Lower half of a toy crawler's driven, steered axle. 100,000 a year.

Datum: middle of the wheel axis; x along the axle, y toward the car's middle, z up (mm).

- Upper half meets it at z 0, and takes screws at (-31, -10.6), (33, -9.5) and (±25, 30.4).
- Upper half's bosses for its cover's screws, 7.2 across, come down to z 0 at (-34.3, -2.5), (-34.3, 28.5), (35.2, -22.8) and (34.3, 28.5).
- Largest gear: 29.1 diameter about the wheel axis, x 10.9 to 16.9.
- Gearbox plate, 2 thick, stands upright at x 0 to 2.
- Steering frame, a plate 1.7 thick, stands upright in front at joint height, y -21.9 to -20.2 and x 3.4 to 30.6.
- Knuckles turn on 10 mm kingpins at x ±61 and need z down to -12.5 free.
- Shaft bushes, 10 mm outside, on the wheel axis, x ±43.6 to ±52.6.
- A tie rod crosses in front at z -10.5. Within x ±32 it comes as near as y -19 at lock.
- Bumper is fixed underneath at (±6.5, -9.5).
- Load: 6.9 N on one wheel, 32 outside its kingpin, plus blows from rocks.
- Wet and gritty; water that enters must leave.

The gear sets the depth: its teeth reach 14.6 mm below the axis, so the floor lies at 15.2 and the underside at 17 mm. Going deeper would only cost ground clearance.

ABS, injection moulded with 1.8 mm walls, gives a stiff trough with both fork arms in one piece. Each arm ends in a 10.2 mm eye for the lower kingpin. A wheel's 6.9 N at 32 mm is a couple of about 7.5 N at the upper and lower eyes, which is little; the arms are deep for the sake of blows. Their floors are 3.5 mm thick and the eyes 4.5 mm, two to two and a half times the walls, so they cool slowest and are likely to show sink marks.

In front the trough stops at y -18.5, clear of the tie rod, and only a thin shelf runs on at joint height.

Ribs on the floor hold the gearbox plate upright. The screws sit in deep wells, so their heads are out of the rocks' way. A 1.2 mm lip on the joint turns splashes back, and two 5 mm holes in the trough's floor and a 4 mm hole in each arm's let out what gets in.

Surface tension sets the size of these holes. Across a 2 mm hole it bears 4 x 0.072 / 0.002 = 144 Pa, or 14.7 mm of water; less the floor's 1.8 mm and a hanging drop of 1 mm, some 12 mm of still water could stay in the trough, and grit blocks such holes. Across 5 mm it bears only 5.9 mm; less the floor's 1.8 mm and a drop of 2.5 mm, 1.6 mm stays. The outer room in each arm, x ±45.4 to ±50.6, has no other outlet and would keep 5.5 mm of water under the bush, so its hole goes through the floor at (±48, 4). Across 4 mm, surface tension bears 7.3 mm; less the arm floor's 3.5 mm and a drop of 2 mm, 1.8 mm stays.

The part in FreeCAD (millimetres):

```python
"""Axle pan. Lower half of the axle"""

import math
import FreeCAD as App
import Part
from FreeCAD import Vector

KINGPIN = 61
WALL, DRAFT, CORE_DRAFT = 1.8, 1.0, 0.6
PILOT, CLEAR, BOSS = 2.1, 2.9, 5.6  # for 2.6 mm tapping screws
WELL, WELL_TUBE = 5.4, 7.4  # a well for a screw's head, and the tube round it
HALF, SIDE, BACK, CORNER = 17, 41, 35, 12  # half height, half width, inner face and corner radius of the housing
HOUSING = [(SIDE, BACK, CORNER), (-SIDE, BACK, CORNER), (-SIDE, -15, 8), (-12, -15, 2), (-5, -24, 2), (SIDE, -24, 3)]
PAN_TUB = [(SIDE, BACK, CORNER), (-SIDE, BACK, CORNER), (-SIDE, -15, 8), (-12, -15, 2), (-8, -18.5, 2), (SIDE, -18.5, 9)]
ARM_W = 9
ARM_END = 52.6
LUG_Z = 12.5
KING_D = 10
PAN_SCREWS = [(-31, -10.6), (33, -9.5), (-25, 30.4), (25, 30.4)]
DRIVE_WELLS, STEER_WELLS = [(-34.3, -2.5), (-34.3, 28.5)], [(35.2, -22.8), (34.3, 28.5)]
GUARD_SCREWS = [(-6.5, -9.5), (6.5, -9.5)]
LIP_H, DRAINS = 1.2, [(-20, 10), (28, 10)]  # height of the lip on the joint, and the holes in the floor
ARM_DRAINS = [(-48, 4), (48, 4)]  # the holes in the floors of the arms' outer rooms
FRAME_T = 2
BUSH_D = 10
STEER_FACE = (-21.9, -20.2)


def rect(u0, u1, v0, v1):
    return [(u0, v0), (u1, v0), (u1, v1), (u0, v1)]


def flipped(corners, side):
    return [(side * c[0], *c[1:]) for c in corners]


def heading(p, q):
    """The unit vector from p to q."""
    return (q - p).normalize()


def moved_in(corners, inset):
    """The corners (u, v, radius) of an outline that is moved inward by inset."""
    points = [Vector(c[0], c[1], 0) for c in corners]
    turn = math.copysign(1, sum(a.cross(b).z for a, b in zip(points, points[1:] + points[:1])))
    moved = []
    for k, (p, c) in enumerate(zip(points, corners)):
        a, b = heading(points[k - 1], p), heading(p, points[(k + 1) % len(points)])
        q = p + Vector(-a.y - b.y, a.x + b.x, 0) * (inset * turn / (1 + a.dot(b)))
        r = c[2] if len(c) > 2 else 0
        moved.append((q.x, q.y, max(r - math.copysign(1, a.cross(b).z * turn) * inset, 0.3) if r else 0))
    return moved


def contour(corners, z=0, inset=0):
    """A closed outline through corners (u, v) or (u, v, radius), moved inward by inset."""
    points, bends = [Vector(c[0], c[1], 0) for c in corners], []
    for k, (u, v, r) in enumerate(moved_in(corners, inset)):
        a, b = heading(points[k - 1], points[k]), heading(points[k], points[(k + 1) % len(points)])
        p, run = Vector(u, v, z), r * abs(a.cross(b).z) / (1 + a.dot(b))
        bends.append([p - a * run, p + heading(a, b) * (math.hypot(r, run) - r), p + b * run] if r else [p])
    edges = []
    for bend, after in zip(bends, bends[1:] + bends[:1]):
        if len(bend) > 1:
            edges.append(Part.Arc(*bend).toShape())
        if (after[0] - bend[-1]).Length > 1e-5:
            edges.append(Part.LineSegment(bend[-1], after[0]).toShape())
    return Part.Wire(edges)


def taper(a, b, draft):
    """How far a wall from a to b leans in. Walls up to 3 mm stand straight."""
    return abs(b - a) * math.tan(math.radians((DRAFT if abs(b - a) > 3.01 else 0) if draft is None else draft))


def slab(corners, a, b, draft=None, inset=0):
    """A prism from a to b that narrows toward b."""
    lean = taper(a, b, draft)
    if not lean:
        return Part.Face(contour(corners, a, inset)).extrude(Vector(0, 0, b - a))
    return Part.makeLoft([contour(corners, a, inset), contour(corners, b, inset + lean)], True, True)


def peg(d, at, a, b, draft=None):
    """A round prism from a to b that narrows toward b."""
    lean, base, way = taper(a, b, draft), Vector(at[0], at[1], a), Vector(0, 0, math.copysign(1, b - a))
    if not lean:
        return Part.makeCylinder(d / 2, abs(b - a), base, way)
    return Part.makeCone(d / 2, d / 2 - lean, abs(b - a), base, way)


def pegs(d, places, a, b, draft=None):
    return [peg(d, at, a, b, draft) for at in places]


SIDES = (1, -1)


def fork_rooms():
    """What is cored out of the two arms from the joint face."""
    rooms = []
    for s in SIDES:
        rooms += [slab(flipped(rect(a, b, WALL - ARM_W, ARM_W - WALL), s), 0, -10.5) for a, b in ((38, 43.4), (45.4, ARM_END - 2))]
        start = min(s * 43, s * (ARM_END + 1))
        rooms.append(Part.makeCylinder((BUSH_D + 0.06) / 2, ARM_END + 1 - 43, Vector(start, 0, 0), Vector(1, 0, 0)))
    return rooms


def fork_gaps():
    """Where the knuckles swing."""
    return [slab(flipped(rect(ARM_END - taper(0, LUG_Z, CORE_DRAFT), 80, -20, 20), s), 0, -LUG_Z, draft=CORE_DRAFT) for s in SIDES]


def forks():
    """Both arms, with their pockets and kingpin eyes."""
    arms = []
    for s in SIDES:
        arm = slab(flipped([(SIDE - 1.5, -ARM_W), (KINGPIN + ARM_W - 0.2, -ARM_W, ARM_W - 0.2), (KINGPIN + ARM_W - 0.2, ARM_W, ARM_W - 0.2), (SIDE - 1.5, ARM_W)], s), 0, -HALF)
        pockets = [slab(flipped([(42.6, v * 1), (51.6, v * 1), (54, v * 7), (42.6, v * 7)], s), -HALF, -14) for v in SIDES]
        eye = peg(KING_D + 0.2, (s * KINGPIN, 0), -LUG_Z, -HALF, draft=-CORE_DRAFT)
        arms.append(arm.cut(pockets + [eye]))
    return arms


def lip():
    """Stands on the inner half of the lower piece's wall. It places the upper piece and turns splashes back"""
    band = slab(HOUSING, 0, LIP_H, inset=WALL / 2).cut(slab(HOUSING, 0, LIP_H, inset=WALL))
    # It stops short of the bosses for the cover's screws and of the arms
    gap = 5
    breaks = pegs(2 * gap, DRIVE_WELLS + STEER_WELLS, -1, 2) + [slab(rect(-50, 50, -2 * gap, 2 * gap), -1, 2)]
    return band.cut(breaks).Solids


lean, floor = taper(0, HALF, CORE_DRAFT), WALL - HALF
pan = slab(PAN_TUB, 0, -HALF, inset=-lean)
pan = pan.fuse(slab([(SIDE, -5), (-12, -5), *HOUSING[3:]], 0, -WALL))
pan = pan.cut(slab(PAN_TUB, 0, floor, inset=WALL))

added = []
for x, y in PAN_SCREWS:  # each cone is turned so that its seam lies toward the wall
    boss = peg(WELL_TUBE + 0.6, (x, y), floor, 0, draft=CORE_DRAFT)
    added.append(boss.rotated(Vector(x, y, 0), Vector(0, 0, 1), math.copysign(90, y)))
added += pegs(BOSS, GUARD_SCREWS, floor, -9)
for x in (-0.9, FRAME_T + 0.9):  # the gear frame stands between these ribs
    for y in (2, 24):
        rib = rect(x - 0.75, x + 0.75, y - 3, y + 3)
        added.append(slab(rib, floor, -9, draft=CORE_DRAFT))
        added.append(slab(rib, -9, -8, draft=20, inset=taper(floor, -9, CORE_DRAFT)))
for x in (7, 27):  # and the steering frame before these
    added.append(slab(rect(x - 2, x + 2, STEER_FACE[1] + 0.15, -17.2), -1, 3, draft=CORE_DRAFT))
added += forks()
pan = pan.fuse(added)
pan = pan.cut(fork_gaps())
pan = pan.cut(fork_rooms())
pan = pan.fuse(lip())

pan = pan.cut(pegs(5, DRAINS, floor, -HALF))  # smaller ones hold water back by surface tension
pan = pan.cut(pegs(4, ARM_DRAINS, -14, -10.5, draft=-CORE_DRAFT))  # from the pockets underneath up to the rooms
pan = pan.cut(pegs(WELL, PAN_SCREWS, -WALL, -HALF, draft=-CORE_DRAFT))
pan = pan.cut(pegs(CLEAR, PAN_SCREWS, 0, -WALL))
pan = pan.cut(pegs(PILOT, GUARD_SCREWS, -HALF, -10.2, draft=CORE_DRAFT))  # deep cored holes, which narrow from the mouth

result = pan.removeSplitter()
Part.show(result)
```
